- The housing that bends in a robot's forearm fork and carries the tool's rotary drive. Datum: where bend and twist axes cross.
- Fork slot: 78 mm wide, its end 84 mm behind the bend axis.
- Bend reducer, one side: 45 mm pilot with its face 13 mm out, eight M6 threads and two 4 mm diamond pins on a 34 mm circle. Its fixed 70 mm case begins 16 mm out. A 12 mm way must lead to its centre, for an M4 screw with a 10 mm washer and its driver.
- Other side: bearing 30 × 47 × 9 from 23.5 mm out, then a 5 mm wide seal.
- Inside: a pair of 20-tooth, module 1 mitre gears in grease.
- Twist shaft: bearings 10 × 22 × 6 at 22 to 28 mm below, and 10 × 26 × 8 at 44.5 to 52.5.
- Twist reducer: flange 58 mm below, 48 mm spigot 5.5 long, ten M3 on a 56 mm circle.
- Bend torque: 51 N m at peak.
- 300 a year.

This piece hangs at the arm's end, so it should be light, yet it holds five seats on two crossing axes. A sand casting in A356, heat treated to T6, gives the crossed shape, and boring from three sides gives the seats.

A barrel 82 mm across and 76 long leaves 1 mm to each side of the slot. A 66 mm nose drops to the twist reducer. A 17 mm web crosses the barrel, with the bend reducer on one side and the gears in grease on the other.

Six M6 screws pass through the web, clear of the twist shaft. The peak 51 N m at 17 mm radius is 3 kN, or 500 N a screw. With 6 kN of preload and a friction of 0.15, each holds 900 N. The 45 mm register alone centres the reducer's output. Two reamed holes take the diamond pins, pressed in with their lands square to the radius, so that they only keep its angle.

The nose register is 5.8 mm deep for the 5.5 spigot, so the reducer seats on its flange alone. Two M6 plugs serve for filling and venting the grease.

CAD program (CadQuery, mm):

```python
"""Wrist body."""

import math
import cadquery as cq

DRAFT = 1.2
LEAD_IN = 0.6
SEAT_GRIP = 0.005
PITCH = {3: 0.5, 6: 1}
CLEARANCE = {6: 6.6}


def turned(plane, profile):
    """A profile of (radius, height) revolved about the plane's upright axis."""
    return cq.Workplane(plane).polyline(profile).close().revolve(360, (0, 0, 0), (0, 1, 0))


def drill(d, depth, thread=0):
    """A blind hole along z with its drill point; threads stand at their major diameter."""
    core = (d - PITCH[d] if thread else d) / 2
    mouth = [(0, 0), (d / 2, 0)]
    if thread:
        mouth += [(d / 2, thread), (core, thread)]
    return turned("XZ", mouth + [(core, depth), (0, depth + 0.6 * core)]).val()


def drilled(places, tool):
    """The tool at each point of a workplane, pointing along its normal."""
    return places.eachpoint(lambda loc: tool.moved(loc), True)


B6900 = (10, 22, 6)
B6000 = (10, 26, 8)
B6906 = (30, 47, 9)
DRIVER_WAY = 12
BEND_D = 70
BEND_BACK = 16
BEND_HUB = 45
BEND_OUTPUT = 13
BEND_HUB_BOLTS = 34
SMALL_DOWEL, DOWEL_LENGTH = 4, 12  # each dowel stands half in either piece
NOSE_Z = -58
TWIST_SPIGOT = 48
TWIST_TOP = -52.5
TWIST_BOLTS = 56
MARK_D, MARK_DEPTH = 3, 6
WRIST_BEARING_Y = -23.5  # inner face of the 30 x 47 x 9 bearing on which the wrist turns
TWIST_BEARING_Z = TWIST_TOP + B6000[2]
BARREL_D, BARREL_HALF, NOSE_D, WRIST_WEB, GEAR_ROOM = 82, 38, 66, 17, 45
TWIST_REGISTER_RELIEF, TWIST_RING_PLAY = 0.3, 0.1
TWIST_REGISTER_FLOOR = TWIST_TOP + TWIST_REGISTER_RELIEF


def wrist_casting():
    end_r = BARREL_D / 2 - BARREL_HALF * math.tan(math.radians(DRAFT))
    body = turned("XY", [
        (0, -BARREL_HALF), (end_r, -BARREL_HALF), (BARREL_D / 2, 0), (end_r, BARREL_HALF), (0, BARREL_HALF),
    ])

    # the nose
    nose = cq.Workplane("XY", origin=(0, 0, NOSE_Z)).circle(NOSE_D / 2).extrude(-10 - NOSE_Z)
    body = body.union(nose)
    body = body.edges(cq.selectors.BoxSelector((-25, -30, -45), (25, 30, -20))).fillet(2)

    # its two ribs, with corners of radius 10 at (38, NOSE_Z + 8)
    lean = math.atan2(38 - 30, -15 - (NOSE_Z + 8))
    reach = 10 * math.tan(lean / 2)
    arc_x, arc_top = 38 - reach * math.sin(lean), NOSE_Z + 8 + reach * math.cos(lean)
    arc_bottom = NOSE_Z + 8 - reach
    ribs = (
        cq.Workplane("XZ")
        .moveTo(-38, NOSE_Z - 6)
        .lineTo(38, NOSE_Z - 6)
        .lineTo(38, arc_bottom)
        .tangentArcPoint((arc_x, arc_top), relative=False)
        .lineTo(30, -15)
        .lineTo(-30, -15)
        .lineTo(-arc_x, arc_top)
        .tangentArcPoint((-38, arc_bottom), relative=False)
        .close()
        .extrude(9, taper=2)
        .mirror("XZ", union=True)
    )
    above_end = cq.Workplane("XY", origin=(0, 0, NOSE_Z)).rect(100, 100).extrude(50)
    return body.union(ribs.intersect(above_end))


def make_wrist_body():
    body = wrist_casting()

    # room and register of the reducer, driver way, room of the gears, seat of bearing and seal
    web = BEND_OUTPUT - WRIST_WEB
    room = BEND_BACK - 1
    seat_r = (B6906[1] - SEAT_GRIP) / 2
    body = body.cut(turned("XY", [
        (0, -BARREL_HALF),
        (seat_r + LEAD_IN, -BARREL_HALF),
        (seat_r, -BARREL_HALF + LEAD_IN),
        (seat_r, WRIST_BEARING_Y),
        (GEAR_ROOM / 2, WRIST_BEARING_Y),
        (GEAR_ROOM / 2, web),
        (DRIVER_WAY / 2, web),
        (DRIVER_WAY / 2, BEND_OUTPUT),
        (BEND_HUB / 2, BEND_OUTPUT),
        (BEND_HUB / 2, room - LEAD_IN),
        (BEND_HUB / 2 + LEAD_IN, room),
        (BEND_D / 2 + 1, room),
        (BEND_D / 2 + 1, BARREL_HALF),
        (0, BARREL_HALF),
    ]))

    # register of the twist reducer, seats of the twist bearing and the upper bearing
    twist_seat = TWIST_BEARING_Z + TWIST_RING_PLAY
    upper_r = (B6900[1] + 0.01) / 2
    body = body.cut(turned("XZ", [
        (0, NOSE_Z),
        (TWIST_SPIGOT / 2 + LEAD_IN, NOSE_Z),
        (TWIST_SPIGOT / 2, NOSE_Z + LEAD_IN),
        (TWIST_SPIGOT / 2, TWIST_REGISTER_FLOOR),
        (B6000[1] / 2 + LEAD_IN, TWIST_REGISTER_FLOOR),
        (B6000[1] / 2, TWIST_REGISTER_FLOOR + LEAD_IN),
        (B6000[1] / 2, twist_seat),
        (upper_r, twist_seat),
        (upper_r, -5),
        (0, -5),
    ]))

    # bend output screws and dowels
    hub = cq.Workplane("XZ", origin=(0, BEND_OUTPUT, 0))
    body = body.cut(
        hub.polarArray(BEND_HUB_BOLTS / 2, -22.5, 45, 6, fill=False)
        .circle(CLEARANCE[6] / 2)
        .extrude(WRIST_WEB)
    )
    dowels = hub.pushPoints([(BEND_HUB_BOLTS / 2, 0), (-BEND_HUB_BOLTS / 2, 0)])
    body = body.cut(drilled(dowels, drill(SMALL_DOWEL, DOWEL_LENGTH / 2 + 1)))

    # plugs, each behind a wider drill that starts it
    port = BARREL_D / 2 - 1
    for plane, x, z in (("YX", 0, 1), ("ZY", 1, 0)):
        start = cq.Workplane(plane, origin=(x * (port + 3), -13, z * (port + 3))).pushPoints([(0, 0)])
        plug = cq.Workplane(plane, origin=(x * port, -13, z * port)).pushPoints([(0, 0)])
        body = body.cut(drilled(start, drill(9, 3)))
        body = body.cut(drilled(plug, drill(6, 19, thread=9)))

    # zero marks, each drilled from 1 mm outside
    for x, y, z in ((-BARREL_D / 2, 11, 0), (-38, 0, NOSE_Z + 4)):
        mark = cq.Workplane("YZ", origin=(x - 1, y, z)).pushPoints([(0, 0)])
        body = body.cut(drilled(mark, drill(MARK_D, MARK_DEPTH + 1)))

    # twist reducer screws
    screws = cq.Workplane("XY", origin=(0, 0, NOSE_Z)).polarArray(TWIST_BOLTS / 2, 0, 360, 10)
    return body.cut(drilled(screws, drill(3, 11, thread=9)))


result = make_wrist_body()
```
